Design the water wheel that drives a pool cleaner. It spins freely on a slow 6 mm shaft and hands its torque to a gear beside it.

Datum: the shaft's axis; z = 0 at the outer face of the first bearing.

- Two ball bearings, 22 mm outside and 7 mm wide, lie side by side from z = 0 to 14.
- Mating gear: 75 teeth, module 1, 20 degrees, centre distance 46 mm, face from z = -7.5 to -3.
- Another gear's hub, 10.2 mm in diameter, reaches in along the shaft to z = -0.1; its shoulder is at z = -8.5.
- Water jet: 4 mm across, 12 m/s, 1.9 N, along a tangent at 35 mm radius, centred on z = 7.4. Seen from +z, it drives the wheel clockwise.
- A hub on the next shaft leaves 40.7 mm of radius; a frame pad stands at z = 14.3.
- About 600 rpm, and stall, in unfiltered pool water.
- 40,000 a year.

A centre distance of 46 mm and a 75-tooth wheel leave 17 teeth for the pinion. I mould it in one piece with the wheel, in acetal, which runs wet against other gears without grease.

The disc is 80 mm across, just inside the neighbouring hub. Eighteen curved vanes stand on it between radii 26 and 39 mm, up to z = 13, so the jet strikes near the middle of their height. They are 12 mm apart at the jet's radius. The jet crosses their ring over 36 mm, so there are always vanes in its way. At stall it gives 1.9 N × 35 mm = 0.066 N m, which puts only 8 N on the pinion.

The pinion runs from z = -8 to -1.6 and covers the mating face. Its 11 mm bore clears the hub inside and leaves 1.7 mm under the teeth. Narrow lands grip each bearing lightly. Vanes and seat form in the core, the teeth in the cavity.

The part in FreeCAD (millimetres):

```python
"""Turbine."""

import FreeCAD as App
import Part
from FreeCAD import Vector
from math import acos, cos, degrees, radians, sin, sqrt, tan

THIN = 2.0
DRAFT = 1.0  # degrees
BEARING_R, BEARING_W = 11, 7
MODULE = 1
PINION_TEETH = 17
BACKLASH = 0.2
TURBINE_R, BLADES, TURBINE_Y = 40, 18, -47.4  # y, along the shaft in the cleaner: the floor of its bearing seat, which is z = 0 here


def polar(r, angle):
    return Vector(r * cos(radians(angle)), r * sin(radians(angle)), 0)


def turn(*points):
    """Revolves a section (radius, height) about z."""
    corners = [Vector(r, 0, z) for r, z in points]
    face = Part.Face(Part.makePolygon(corners + corners[:1]))
    return face.revolve(Vector(0, 0, 0), Vector(0, 0, 1), 360)


def gear_outline(module, teeth, backlash):
    """Involute spur teeth of 20 degrees; a tooth points along x."""
    pitch = module * teeth / 2
    base, root, tip = pitch * cos(radians(20)), pitch - 1.25 * module, pitch + module
    roll = lambda r: degrees(sqrt(max(r * r / base ** 2 - 1, 0)) - acos(min(base / r, 1)))
    half = lambda r: 90 / teeth - degrees(backlash / 4 / pitch) + roll(pitch) - roll(r)
    radii, edges = (base, (base + tip) / 2, tip), []
    for k in range(teeth):
        a = 360 * k / teeth
        rise = [polar(r, a - half(r)) for r in radii]
        fall = [polar(r, a + half(r)) for r in radii[::-1]]
        foot, end = polar(root, a - half(base)), polar(root, a + half(base))
        next_foot = polar(root, 360 * ((k + 1) % teeth) / teeth - half(base))
        edges += [
            Part.LineSegment(foot, rise[0]).toShape(),
            Part.Arc(*rise).toShape(),
            Part.LineSegment(rise[-1], fall[0]).toShape(),
            Part.Arc(*fall).toShape(),
            Part.LineSegment(fall[-1], end).toShape(),
            Part.LineSegment(end, next_foot).toShape(),
        ]
    return Part.Wire(edges)


def cut_teeth(module, teeth, backlash, z0, z1):
    face = Part.Face(gear_outline(module, teeth, backlash))
    face.translate(Vector(0, 0, z0))
    return face.extrude(Vector(0, 0, z1 - z0))


def curved_vanes(count, r0, r1, sweep, thick, z0, z1):
    """Vanes that curl backward from r0 to r1."""
    inner, outer = polar(r0, 0), polar(r1, sweep)
    spine = Part.Arc(inner, polar((r0 + r1) / 2, sweep * 0.25), outer).toShape().Curve
    height = z1 - z0
    lean = height * tan(radians(DRAFT))
    base = spine.Center + Vector(0, 0, z0)

    # drafted sides
    convex, concave = spine.Radius + thick / 2, spine.Radius - thick / 2
    shell = Part.makeCone(convex, convex - lean, height, base).cut(
        Part.makeCone(concave, concave + lean, height, base))

    # drafted ends: a leaning wedge moves both of them inward
    a, b = inner - spine.Center, outer - spine.Center
    middle = a + b
    middle.normalize()
    slant = middle * (lean / sin(a.getAngle(b) / 2)) + Vector(0, 0, height)
    wedge = Part.Face(Part.makePolygon([base, base + a * 2, base + b * 2, base])).extrude(slant)

    vane = shell.common(wedge).Solids[0]
    return [vane.rotated(Vector(0, 0, 0), Vector(0, 0, 1), 360 * k / count) for k in range(count)]


GEAR_HUB_R = 5.1  # of the other gear's hub, which reaches in through the turbine's pinion
GEAR_STEP = -55.9  # that hub's shoulder, on the same y as TURBINE_Y

seat, floor, disc_top = 2 * BEARING_W, -1.6, THIN
lands = [(BEARING_R - grip, z + s) for grip, z in ((0.05, 0), (0.01, BEARING_W - 1)) for s in (0, 2.7)]

# it runs on two ball bearings, each gripped by a land
turbine = turn((0, floor), (BEARING_R + 2.2, floor), (BEARING_R + 2.3, 0), (TURBINE_R, 0), (TURBINE_R, disc_top), (27.1, disc_top), (26.85, seat - 0.8), (25.4, seat - 0.8), (25.15, disc_top),
               (BEARING_R + THIN + 0.15, disc_top), (BEARING_R + THIN - 0.15, seat - 0.3), (0, seat - 0.3))
turbine = turbine.multiFuse(curved_vanes(BLADES, 26.2, TURBINE_R - 0.7, 11, 1.5, disc_top - 0.5, seat - 1))
turbine = turbine.fuse(cut_teeth(MODULE, PINION_TEETH, BACKLASH, GEAR_STEP + 0.5 - TURBINE_Y, floor)).removeSplitter()
turbine = turbine.cut(turn((0, -9), (GEAR_HUB_R + 0.42, -9), (GEAR_HUB_R + 0.5, -0.4), (6.3, -0.4), (6.3, 0), *lands, (BEARING_R + 0.06, seat - 1), (BEARING_R + 0.45, seat - 0.3), (0, seat - 0.3)))

result = turbine.removeSplitter()
Part.show(result)
```
